A plug-in lamp hangs from a microscope's arm on this part alone. Distances are from the lamp's axis.

- Lamp wall: from 18.1 to 21.1 mm, hole 4.2 mm, with a 0.8 mm washer on each face and an M4 lock nut, 5 mm long, inside.
- Arm: a socket with a clearance bore starts at 34.3 mm, followed by a 4.2 mm hole that ends at 62.5 mm when the lamp is centred.
- An O-ring, 4 x 1.5 mm in a 6.3 mm housing, lies at 43.5 mm. The user must feel a click there, with the lamp exactly centred.
- From there the lamp must also push in 8 mm further, and pull out completely for charging.
- A hand may press the lamp sideways with 20 N.
- Must be tightened into the lamp with a spanner.
- 20,000 a year.

A pin with one collar is a cold-heading job: steel C10C wire, the collar upset and trimmed to a hexagon, the thread rolled, then nickel-plated.

The stem is 4 mm in diameter and 41.2 mm long. Its M4 end takes the nut inside the lamp, and the collar, 7 mm across flats and 3.2 mm thick, clamps the wall from outside and takes the spanner.

The click comes from a groove 3.6 mm in diameter at 43.5 mm. Beside it the O-ring is squeezed to 1.15 mm, or 23%; in it, to 1.35 mm, or 10%. The groove's 45 degree flanks let the ring climb out again.

The plug ends at 52.5 mm. Pushed in 8 mm, its tip is still 2 mm short of the hole's end. Twenty newtons at the lamp bend it at the socket's mouth with 20 x 34.3 = 690 N·mm, or 110 MPa.

The part in OpenSCAD (millimetres):

```openscad
// Lamp stem. M4 inside the shell, a hexagon collar, and a plug whose groove meets the socket's ring when the lamp is centred.

$fn = 96;
eps = 0.01;

TAIL_X = 44.5;
STEM_D = 4;
STEM_FLATS = [18.1, 21.1];
STEM_X = [11.3, 52.5];
STEM_WASHER_T = 0.8;
STEM_HEX = 7;
STEM_HEX_D = 8.2;
STEM_HEX_L = 3.2;
SOCKET_RING_L = 2;
STEM_GROOVE_X = TAIL_X - SOCKET_RING_L / 2;
STEM_GROOVE_D = 3.6;
STEM_GROOVE_W = 1.6;  // the ring is squeezed 10 % in it and 23 % beside it

STEM_HEX_X = [STEM_FLATS[1] + STEM_WASHER_T, STEM_FLATS[1] + STEM_WASHER_T + STEM_HEX_L];

ramp = (STEM_D - STEM_GROOVE_D) / 4;
groove = [
    [STEM_D / 2, STEM_GROOVE_X - STEM_GROOVE_W / 2 - ramp],
    [STEM_GROOVE_D / 2, STEM_GROOVE_X - STEM_GROOVE_W / 2 + ramp],
    [STEM_GROOVE_D / 2, STEM_GROOVE_X + STEM_GROOVE_W / 2 - ramp],
    [STEM_D / 2, STEM_GROOVE_X + STEM_GROOVE_W / 2 + ramp],
];

// half section (radius, z), with its chamfers
section = [
    [0, STEM_X[0]],
    [STEM_D / 2 - 0.4, STEM_X[0]],
    [STEM_D / 2, STEM_X[0] + 0.4],
    [STEM_D / 2, STEM_HEX_X[0]],
    [STEM_HEX_D / 2 - 0.5, STEM_HEX_X[0]],
    [STEM_HEX_D / 2, STEM_HEX_X[0] + 0.5],
    [STEM_HEX_D / 2, STEM_HEX_X[1] - 0.5],
    [STEM_HEX_D / 2 - 0.5, STEM_HEX_X[1]],
    [STEM_D / 2, STEM_HEX_X[1]],
    each groove,
    [STEM_D / 2, STEM_X[1] - 0.6],
    [STEM_D / 2 - 0.6, STEM_X[1]],
    [0, STEM_X[1]],
];

module hexagon() {
    cylinder(d = STEM_HEX / cos(30), h = STEM_X[1] + eps, $fn = 6);
}

module stem() {
    intersection() {
        rotate_extrude() polygon(section);
        hexagon();
    }
}

stem();
```
